This part carries a tilting camera ball on the front of a crawler's rolling head. From the roll shaft's flange, which has a 14 mm pilot and four M3 on a 30 mm circle, the tilt axis lies 54 mm ahead. The ball is 70 mm in diameter and 54 mm wide along that axis. Its left trunnion is 16 mm thick and hollow, slid in from outside, with a 20 mm head that has flats 17.4 mm apart. The right one is already in the ball and ends in a tongue of 9.5 x 6.4 mm, held by an M4 screw and a 12 mm washer. Wires come up the roll shaft's 8 mm bore and go on through the left trunnion, with a plug of 9 x 16 x 4.5 mm between. An M5 stop screw acts 12 mm behind the tilt axis, on the right. Knocks reach 100 N from any side, 2 m under water. Build rate: 20 a year.

Both trunnion seats must line up, so the fork is one piece of 6061-T6, and the seats are cut before the gap is milled out. The gap is 56 mm, 1 mm clear of the ball on each side. The cheeks are 9 mm thick.

The left cheek has a covered channel, 17.5 mm wide and 5 mm deep. It takes the plug, and its sides hold the trunnion's flats so that the trunnion can't turn. A 5 mm cross hole in the 13 mm base joins it to the roll shaft's bore. The wires thus stay inside, out of the wet.

The right cheek has a slot 6.5 mm wide, open to the front, because the ball arrives with that trunnion fitted and must slide in from ahead. A recess there takes the washer.

A 100 N knock along the tilt axis, all on the left cheek, bends it at the channel with 100 × 41/347 = 12 MPa.

The part in build123d (millimetres):

```python
"""Fork. z = 0 lies on the roll shaft's flange (PAN in the names below), x is the tilt axis. The wires run in the left cheek; the ball slides into the right one from ahead."""

import math
from build123d import *

LEAD = 0.5  # lead-in chamfer
PITCH = {1.6: 0.35, 2: 0.4, 2.5: 0.45, 3: 0.5, 4: 0.7, 5: 0.8, 6: 1, 8: 1.25}
CLEAR = {1.6: 1.8, 2: 2.4, 2.5: 2.9, 3: 3.4, 4: 4.5, 5: 5.5, 6: 6.6, 8: 8.5}
RING_GROOVE_W = 2
RING_GROOVE = 1.2
PAN_BORE = 8
PAN_PILOT_D = 14
PAN_PILOT = 2
PAN_CIRCLE = 30
FORK_S, FORK_BASE, FORK_W, FORK_GAP, FORK_H, FORK_R, FORK_FILLET, TILT_S = 98, 13, 74, 56, 40, 18, 5.5, 152
CHANNEL_W = 17.4
CHANNEL_DEEP = 5
CROSS_HOLE = 5
CROSS_HOLE_Z = 7.5
COVER_SCREWS = (29, 44)
TRUNNION_D = 16
TRUNNION_HEAD_D = 20
TRUNNION_TONGUE = (9.6, 6.5)
TRUNNION_WASHER = (4.3, 12, 1)
TRUNNION_SEAT = 34
TILT_STOP_R = 12
TILT_STOP = (5, 12)
DOWN = (Align.CENTER, Align.CENTER, Align.MAX)


def facing(origin, way, x_dir=None):
    """A place at origin whose z points along way."""
    return Location(Plane(origin, x_dir=x_dir, z_dir=way))


def circle_of(d, count, start=0, z=0):
    """Places on a pitch circle about z."""
    return [Rot(0, 0, start + k * 360 / count) * Pos(d / 2, 0, z) for k in range(count)]


def drilled(d, deep):
    """A hole that goes down from each current location."""
    Cylinder(d / 2, deep, align=DOWN, mode=Mode.SUBTRACT)


def bored(d, deep, lead=LEAD):
    """A seat with a lead-in."""
    drilled(d, deep)
    Cone(d / 2, d / 2 + lead, lead, align=DOWN, mode=Mode.SUBTRACT)


def tap_drill(d, pitch):
    return round(d - pitch + 0.01, 1) if d > 3 else round(d - pitch, 2)


def tapped(d, deep, pitch=None):
    """A blind thread, with the tap drill running on two pitches under it."""
    pitch = pitch or PITCH[d]
    drilled(d, deep)
    drilled(tap_drill(d, pitch), deep + 2 * pitch)


THROW = TILT_S - FORK_S
COVER_HOLES = [(i * COVER_SCREWS[0] / 2, z) for z in (CROSS_HOLE_Z, CROSS_HOLE_Z + COVER_SCREWS[1]) for i in (-1, 1)]


def fork_side(plane=Plane.XY, inset=0):
    """A cheek of the fork, seen along the tilt axis: its base lies on y = 0."""
    lean = math.asin(FORK_R / math.hypot(THROW - FORK_BASE, FORK_H / 2)) - math.atan2(FORK_H / 2, THROW - FORK_BASE)
    touch = (FORK_R - inset) * math.cos(lean), THROW - (FORK_R - inset) * math.sin(lean)
    with BuildSketch(plane) as side:
        with BuildLine():
            Polyline(touch, (FORK_H / 2 - inset, FORK_BASE), (FORK_H / 2 - inset, inset), (inset - FORK_H / 2, inset), (inset - FORK_H / 2, FORK_BASE), (-touch[0], touch[1]))
            ThreePointArc((-touch[0], touch[1]), (0, THROW + FORK_R - inset), touch)
        make_face()
    return side.sketch


CHANNEL = (CHANNEL_W + 0.1, THROW + TRUNNION_HEAD_D / 2 + 2 - CROSS_HOLE_Z + CROSS_HOLE / 2, 3.5)
CHANNEL_Z = CROSS_HOLE_Z - CROSS_HOLE / 2 + CHANNEL[1] / 2


def channel_outline(plane=Plane.XY, out=0):
    with BuildSketch(plane) as channel:
        with Locations((0, CHANNEL_Z)):
            RectangleRounded(CHANNEL[0] + 2 * out, CHANNEL[1] + 2 * out, CHANNEL[2] + out)
    return channel.sketch


left, right = (Plane((i * FORK_W / 2, 0, 0), x_dir=(0, i, 0), z_dir=(i, 0, 0)) for i in (-1, 1))
cheek = (FORK_W - FORK_GAP) / 2
with BuildPart() as fork:
    extrude(fork_side(Plane.YZ), amount=FORK_W / 2, both=True)
    with BuildSketch(Plane.XZ):
        with Locations((0, FORK_BASE)):
            RectangleRounded(FORK_GAP, 2 * THROW, FORK_FILLET, align=(Align.CENTER, Align.MIN))
    extrude(amount=FORK_H, both=True, mode=Mode.SUBTRACT)
    extrude(channel_outline(left), amount=CHANNEL_DEEP, dir=-left.z_dir, mode=Mode.SUBTRACT)
    with Locations(left):
        with Locations((0, THROW, -CHANNEL_DEEP)):
            bored(TRUNNION_D, CHANNEL_DEEP)
        with Locations(*COVER_HOLES):
            tapped(2.5, 5.4)
        with Locations((0, CROSS_HOLE_Z)):
            drilled(CROSS_HOLE, FORK_W / 2)
    with BuildSketch(right):
        with Locations((0, THROW - TRUNNION_TONGUE[0] / 2 + FORK_R)):
            SlotOverall(2 * FORK_R, TRUNNION_TONGUE[1], rotation=90)
    extrude(amount=-cheek, mode=Mode.SUBTRACT)
    with Locations(right):
        with Locations((0, THROW)):
            drilled(TRUNNION_WASHER[1] + 0.2, FORK_W / 2 - TRUNNION_SEAT)
        with Locations((0, THROW - TILT_STOP_R)):
            drilled(TILT_STOP[0], cheek)
    with Locations(facing((0, 0, 0), (0, 0, -1))):
        drilled(PAN_PILOT_D, PAN_PILOT)
        drilled(PAN_PILOT_D + 2 * RING_GROOVE_W, RING_GROOVE)
        drilled(PAN_BORE, FORK_BASE - 3)
    with Locations(*circle_of(PAN_CIRCLE, 4, 45, FORK_BASE)):
        drilled(CLEAR[3], FORK_BASE)

result = fork.part
```
